A 22 kg battery stands on the floor plate of a mobile robot and must neither hop nor shift sideways when the robot crosses door sills. Two of these pieces hold it, so 300 are needed a year. Measured from the floor plate, the battery is 210 mm high and 190 wide. On each side a 10 mm thick steel web ends 67 mm up, with M5 threads in its top edge, 226 mm apart across the battery. A soft foam strip, 40 mm wide, 100 long and 5 thick, is stuck on top of the battery under each piece. Allow for 216 N upward on the battery, half on each piece, and for removal with hand tools.

A hat-shaped strap reaches over the battery and down to the webs, and holds it on top and at both sides. It is laser cut from 2.5 mm DC01 sheet, 40 mm wide like the foam, and bent four times with 3 mm inside radius, the feet first.

The inside is 192 mm wide, which gives the battery 1 mm play a side. The top lies 146.5 mm above the feet's undersides, so the foam is squeezed from 5 to 3.5 mm and takes up the battery's height tolerance.

With 108 N spread over 100 mm of foam, the top bends with 54 × (96 − 25) = 3.8 N m. On a 42 mm³ section that is 92 MPa, safe for this soft steel. Each foot has one 5.5 mm hole, far enough from the bend for a screw head.

CAD program (FreeCAD, mm):

```python
"""Battery strap. z = 0 is the ground under the robot; the floor plate's top, on which the battery stands, is at z = 33."""

import math
import FreeCAD as App
import Part
from FreeCAD import Vector

FLOOR_Z, FLOOR_T = 25, 8
FLOOR_TOP = FLOOR_Z + FLOOR_T
BEND_R = 3
PLATE_T = 10
WEB_Y = 108
WEB_TOP = 100
BATTERY = (290, 190, 210)
BATTERY_PLAY = 1
STRAP_W = 40
STRAP_T = 2.5
FOAM_T = 3.5
CLEAR = {2.5: 2.9, 3: 3.4, 4: 4.5, 5: 5.5, 6: 6.6, 8: 9, 10: 11}


def strap_path():
    """The strap's underside as (y, z) corners, from foot to foot."""
    half, top, foot = BATTERY[1] / 2 + BATTERY_PLAY, FLOOR_TOP + BATTERY[2] + FOAM_T, WEB_Y + PLATE_T + 6
    return [(-foot, WEB_TOP), (-half, WEB_TOP), (-half, top), (half, top), (half, WEB_TOP), (foot, WEB_TOP)]


def bent_line(corners, radii):
    """The edges of a line through (y, z) corners, with its right-angled bends rounded."""
    points = [Vector(-STRAP_W / 2, y, z) for y, z in corners]
    edges = []
    start = points[0]
    for before, corner, after, r in zip(points, points[1:], points[2:], radii):
        u = (before - corner).normalize()
        v = (after - corner).normalize()
        first, last = corner + u * r, corner + v * r
        middle = corner + (u + v) * (r * (1 - math.sqrt(0.5)))
        edges.append(Part.LineSegment(start, first).toShape())
        edges.append(Part.Arc(first, middle, last).toShape())
        start = last
    edges.append(Part.LineSegment(start, points[-1]).toShape())
    return edges


under = strap_path()
over = [(y + math.copysign(STRAP_T, y) * (0 < k < 5), z + STRAP_T) for k, (y, z) in enumerate(under)]
a = bent_line(under, [BEND_R + STRAP_T, BEND_R, BEND_R, BEND_R + STRAP_T])
b = bent_line(over[::-1], [BEND_R, BEND_R + STRAP_T, BEND_R + STRAP_T, BEND_R])
ends = [
    Part.LineSegment(Vector(-STRAP_W / 2, *under[k]), Vector(-STRAP_W / 2, *over[k])).toShape()
    for k in (0, -1)
]
profile = Part.Wire(a + [ends[1]] + b + [ends[0]])
strap = Part.Face(profile).extrude(Vector(STRAP_W, 0, 0))
for k in (-1, 1):
    strap = strap.cut(Part.makeCylinder(CLEAR[5] / 2, STRAP_T, Vector(0, k * (WEB_Y + PLATE_T / 2), WEB_TOP)))

result = strap
Part.show(result)
```
